Needed 3,000 times a year, this piece ends a servo motor's housing and carries bearing, brake, encoder and a flat rear cover. The housing is 70 mm across its bowed sides and 62.4 mm across its top, and this piece continues its outline. Measured forward from the housing's rear face: the housing has a 61 mm seat 11 mm deep, then a 60 mm bore; a 12 x 28 x 8 bearing lies at 33 to 41 mm and must float under 60 N of spring preload; a 48 mm brake bolts on at 43 mm with three M3 screws on a 41 mm circle, its 27.9 mm spigot entering the bearing's seat; and a 36 mm encoder's spring plate rests at 25 mm on two M3 screws 21.7 mm either side of the axis, with its plug reaching 13 mm behind the face. Six M3 threads lie at (±18, -27.8), (±27.8, 18) and (±23, 31.3) from the axis, a tray passes 38.5 mm above it, two 1.9 mm encoder leads run forward 22.5 mm above it and rise to 27 mm to pass over the brake, and loads are 132 N radial and 3 N m, at IP54.

Brake in front and encoder behind call for a pot with a floor between them. It is cast in A356, with a 4 mm web for the brake screws and a boss for the bearing.

- **Alignment:** the 60.9 mm spigot and 28 mm bearing bore are turned in one chucking, so the bearing follows the housing's axis.
- **Float:** the bore runs straight through, and needs H7 (28.000 to 28.021 mm) so that the bearing's outer ring can slide. The bearing goes in from the rear, followed by wave spring, shim and a circlip in a 29.4 mm groove. The brake's spigot limits forward travel.
- **Leads:** a notch 10 mm wide lets the encoder leads forward. Its 4° draft lets the two die halves shut on each other there, so no slide is needed.
- **Fixing:** two recessed cap screws at the top hold the carrier while the encoder is aligned. The other four holes pass the screws that also hold the rear cover.
- **Seals:** one groove round the spigot and one in the rear face take 1.5 mm O-rings with 20% squeeze.

CAD program (FreeCAD, mm):

```python
"""Rear carrier. z runs rearward along the motor's axis and y up; the housing's rear face is at z = 233."""

import FreeCAD as App
import Part
from FreeCAD import Vector
import math

FLANGE = 70
HALF = FLANGE / 2
SIDE_R, RELIEF, RELIEF_R = 73, 23.2, 3
DECK = 38.5
DRAFT = 1.5
CORE_DRAFT = 2.5
LEAD_IN = 0.5
SPIGOT_PLAY = 0.1
CAST_STOCK = 1.2  # left on the cast faces that are machined
HOUSING_END = 233
REAR_SEAT_D = 61
REAR_SEAT_L = 10
CORD, GLAND_W, GLAND_DEPTH = 1.5, 2, 1.2  # O-ring cord and its groove
CARRIER_GLAND = 227
COVER_RING_D = 56
REAR_BEARING, REAR_AT = (12, 28, 8, 17.1), 192  # 6001
CARRIER_END = 251
CARRIER_CORNER_R = 4
CARRIER_AT, WEB_T, POT_D, ROOM_D, BOSS_D, BOSS_END = 190, 4, 57, 50, 35, 206
SPRING_L = 2
REAR_SHIM_T = 0.5
REAR_CLIP, REAR_CLIP_AT = (29.4, 1.2, 1.3), REAR_AT + REAR_BEARING[2] + SPRING_L + REAR_SHIM_T  # DIN 472
TIES = [(s * x, y) for x, y in ((18, -27.8), (27.8, 18)) for s in (-1, 1)]
CARRIER_SCREWS, CARRIER_SEAT = [(-23, 31.3), (23, 31.3)], 238
LEAD_NOTCH_W, LEAD_NOTCH_R, LEAD_NOTCH_END, SHUT_OFF = 10, 20, 212, 4  # the die's halves shut on each other in the notch, at its draft
BRAKE_PCD = 41
ENCODER_AT = 208
ENCODER_EAR = 21.7
EAR_CUT_L = 50.4
EAR_CUT_W = 8
THREAD = {2.5: (2.9, 2.05, 0.45), 3: (3.4, 2.5, 0.5), 4: (4.5, 3.3, 0.7), 5: (5.5, 4.2, 0.8)}
EAR_TAP = 7


def turn(point, angle):
    a = math.radians(angle)
    return point[0] * math.cos(a) - point[1] * math.sin(a), point[0] * math.sin(a) + point[1] * math.cos(a)


def slope(angle):
    return math.tan(math.radians(angle))


def outline(arcs, z, inset=0):
    """Closed wire of arcs, as (x, y, radius, from, to), joined by lines. Clockwise arcs are concave."""
    points = []
    for x, y, r, a, b in arcs:
        r += inset if b < a else -inset
        points.append([Vector(x + r * math.cos(t), y + r * math.sin(t), z)
                       for t in (math.radians(a), math.radians((a + b) / 2), math.radians(b))])
    edges = []
    for i, p in enumerate(points):
        edges.append(Part.Arc(*p).toShape())
        following = points[(i + 1) % len(points)][0]
        if p[2].distanceToPoint(following) > 1e-6:
            edges.append(Part.makeLine(p[2], following))
    return Part.Wire(edges)


def drafted(arcs, at, low, high, angle):
    """Solid from low to high that has the given outline at z = at and narrows away from there."""
    wires = [outline(arcs, z, abs(z - at) * slope(angle)) for z in (low, high)]
    return Part.makeLoft(wires, True, True)


def lathe(points):
    """Half section, as (radius, z), revolved about Z."""
    corners = [Vector(r, 0, z) for r, z in points]
    face = Part.Face(Part.makePolygon(corners + corners[:1]))
    return face.revolve(Vector(0, 0, 0), Vector(0, 0, 1), 360)


def panel(half_x, y0, y1, radius):
    x, low, high = half_x - radius, y0 + radius, y1 - radius
    return [(x, high, radius, 0, 90), (-x, high, radius, 90, 180), (-x, low, radius, 180, 270), (x, low, radius, 270, 360)]


def discs(points, d, z, height):
    return [Part.makeCylinder(d / 2, height, Vector(x, y, z)) for x, y in points]


def stadium(length, width, at):
    r = width / 2
    half = length / 2 - r
    return [(at[0] + half, at[1], r, -90, 90), (at[0] - half, at[1], r, 90, 270)]


def drill_depth(size, depth):
    return depth + 1.6 * THREAD[size][2]


def tapped(size, depth):
    """A blind tapped hole along -z: thread, the tap drill's run-on and its point."""
    core, deep = THREAD[size][1] / 2, drill_depth(size, depth)
    return lathe([(0, 0), (size / 2, 0), (size / 2, -depth), (core, -depth), (core, -deep), (0, -deep - core * slope(20))])


def body_section(deck, corner):
    """The motor's section: bowed sides with relieved lower corners and filled upper corners."""
    bow = HALF - SIDE_R
    side = bow + math.sqrt(SIDE_R ** 2 - RELIEF ** 2)
    end = math.degrees(math.asin(RELIEF / SIDE_R))
    # Centre of the fillet between a bowed side and its relief
    v = RELIEF - corner
    u = bow + math.sqrt((SIDE_R - corner) ** 2 - v ** 2)
    b = math.degrees(math.atan2(v, u - bow))
    inner = RELIEF + RELIEF_R
    top = corner - 2
    return [
        (side - top, deck - top, top, 0, 90),
        (top - side, deck - top, top, 90, 180),
        (-side, RELIEF, 0, 0, -end),
        (-bow, 0, SIDE_R, 180 - end, 180 + b),
        (-u, -v, corner, 180 + b, 270),
        (-inner, -inner, RELIEF_R, 90, 0),
        (-v, -u, corner, 180, 270 - b),
        (0, -bow, SIDE_R, 270 - b, 270 + b),
        (v, -u, corner, 270 + b, 360),
        (inner, -inner, RELIEF_R, 180, 90),
        (u, -v, corner, 270, 360 - b),
        (bow, 0, SIDE_R, -b, end),
        (side, RELIEF, 0, 180 + end, 180),
    ]


BRAKE_SCREWS = [turn((BRAKE_PCD / 2, 0), 30 + 120 * k) for k in range(3)]
ENCODER_SCREWS = [(-ENCODER_EAR, 0), (ENCODER_EAR, 0)]


def carrier_room():
    """The encoder's room, round the bearing boss."""
    floor, back = CARRIER_AT + WEB_T, CARRIER_END + CAST_STOCK
    return lathe([(0, BOSS_END), (BOSS_D / 2 - 0.7, BOSS_END), (BOSS_D / 2, floor), (ROOM_D / 2, floor), (ROOM_D / 2 + 1.5, back), (0, back)])


def lead_notch():
    """The encoder lead's way through the carrier's pot, open to the front."""
    front = CARRIER_AT - CAST_STOCK
    return drafted(panel(LEAD_NOTCH_W / 2, LEAD_NOTCH_R, HALF, 2.5), front, front, LEAD_NOTCH_END, SHUT_OFF)


def pocket_section():
    """Two round pockets joined by a slot, with filleted junctions."""
    x, y = CARRIER_SCREWS[1]
    r, fillet = 4.4, 1
    low, high = 33.4 - 3.6 / 2, 33.4 + 3.6 / 2
    # Centres of the fillets between the slot and the right-hand circle
    y0, y1 = low - fillet, high + fillet
    x0 = x - math.sqrt((r + fillet) ** 2 - (y0 - y) ** 2)
    x1 = x - math.sqrt((r + fillet) ** 2 - (y1 - y) ** 2)
    a0 = math.degrees(math.atan2(y0 - y, x0 - x))
    a1 = math.degrees(math.atan2(y1 - y, x1 - x))
    return [
        (x, y, r, a0, a1),
        (x1, y1, fillet, a1 - 180, -90),
        (-x1, y1, fillet, -90, -a1),
        (-x, y, r, 180 - a1, 180 - a0),
        (-x0, y0, fillet, -a0, 90),
        (x0, y0, fillet, 90, 180 + a0),
    ]


def carrier_casting():
    """The rear carrier as it leaves the die."""
    front, joint, back = CARRIER_AT - CAST_STOCK, HOUSING_END - CAST_STOCK, CARRIER_END + CAST_STOCK
    pot, spigot, floor = POT_D / 2, REAR_SEAT_D / 2 + CAST_STOCK, CARRIER_AT + WEB_T
    step = HOUSING_END - REAR_SEAT_L - CAST_STOCK
    casting = drafted(body_section(DECK - 0.2, CARRIER_CORNER_R), joint, HOUSING_END, back, DRAFT)
    casting = casting.fuse(lathe([(0, front), (pot, front), (pot + 0.6, step), (spigot, step), (spigot + 0.3, HOUSING_END), (0, HOUSING_END)]))
    casting = casting.cut(carrier_room())
    ears = [drafted(stadium(14, 7.6, (x * 0.98, 0)), floor - 1, floor - 1, ENCODER_AT + CAST_STOCK, CORE_DRAFT)
            for x, _ in ENCODER_SCREWS]
    casting = casting.multiFuse(ears).removeSplitter()
    bore = REAR_BEARING[1] / 2 - CAST_STOCK
    casting = casting.cut(lathe([(0, front), (bore, front), (bore - 0.8, BOSS_END), (0, BOSS_END)]))
    casting = casting.cut(lead_notch())
    # Pockets that keep the deck thin and take two screw heads
    return casting.cut(drafted(pocket_section(), back, CARRIER_SEAT, back, CORE_DRAFT + 0.5))


spigot, gland, bore = (REAR_SEAT_D - SPIGOT_PLAY) / 2, REAR_SEAT_D / 2 - GLAND_DEPTH, REAR_BEARING[1] / 2
step, clip, ring = HOUSING_END - REAR_SEAT_L, REAR_CLIP_AT + REAR_CLIP[1], (COVER_RING_D + CORD) / 2
carrier = carrier_casting()
carrier = carrier.cut(lathe([
    (0, CARRIER_AT - 2), (FLANGE, CARRIER_AT - 2), (FLANGE, HOUSING_END), (spigot, HOUSING_END), (spigot, CARRIER_GLAND + GLAND_W),
    (gland, CARRIER_GLAND + GLAND_W), (gland, CARRIER_GLAND), (spigot, CARRIER_GLAND), (spigot, step + LEAD_IN), (spigot - LEAD_IN, step),
    (spigot - LEAD_IN, CARRIER_AT), (bore + LEAD_IN, CARRIER_AT), (bore, CARRIER_AT + LEAD_IN),
    (bore, clip - REAR_CLIP[2]), (REAR_CLIP[0] / 2, clip - REAR_CLIP[2]), (REAR_CLIP[0] / 2, clip), (bore, clip),
    (bore, BOSS_END - LEAD_IN), (bore + LEAD_IN / 2, BOSS_END), (0, BOSS_END)]))
carrier = carrier.cut(lathe([
    (0, CARRIER_END), (ring - GLAND_W / 2, CARRIER_END), (ring - GLAND_W / 2, CARRIER_END - GLAND_DEPTH), (ring + GLAND_W / 2, CARRIER_END - GLAND_DEPTH),
    (ring + GLAND_W / 2, CARRIER_END), (FLANGE, CARRIER_END), (FLANGE, CARRIER_END + 2), (0, CARRIER_END + 2)]))
carrier = carrier.cut(Part.Face(outline(stadium(EAR_CUT_L, EAR_CUT_W, (0, 0)), ENCODER_AT)).extrude(Vector(0, 0, 2)))
holes = discs(TIES + CARRIER_SCREWS, THREAD[3][0], HOUSING_END, CARRIER_END - HOUSING_END)
holes += discs(BRAKE_SCREWS, THREAD[3][0], CARRIER_AT, WEB_T)
holes += [tapped(3, EAR_TAP).translated(Vector(x, y, ENCODER_AT)) for x, y in ENCODER_SCREWS]
for hole in holes:
    carrier = carrier.cut(hole)

result = carrier.removeSplitter()
Part.show(result)
```
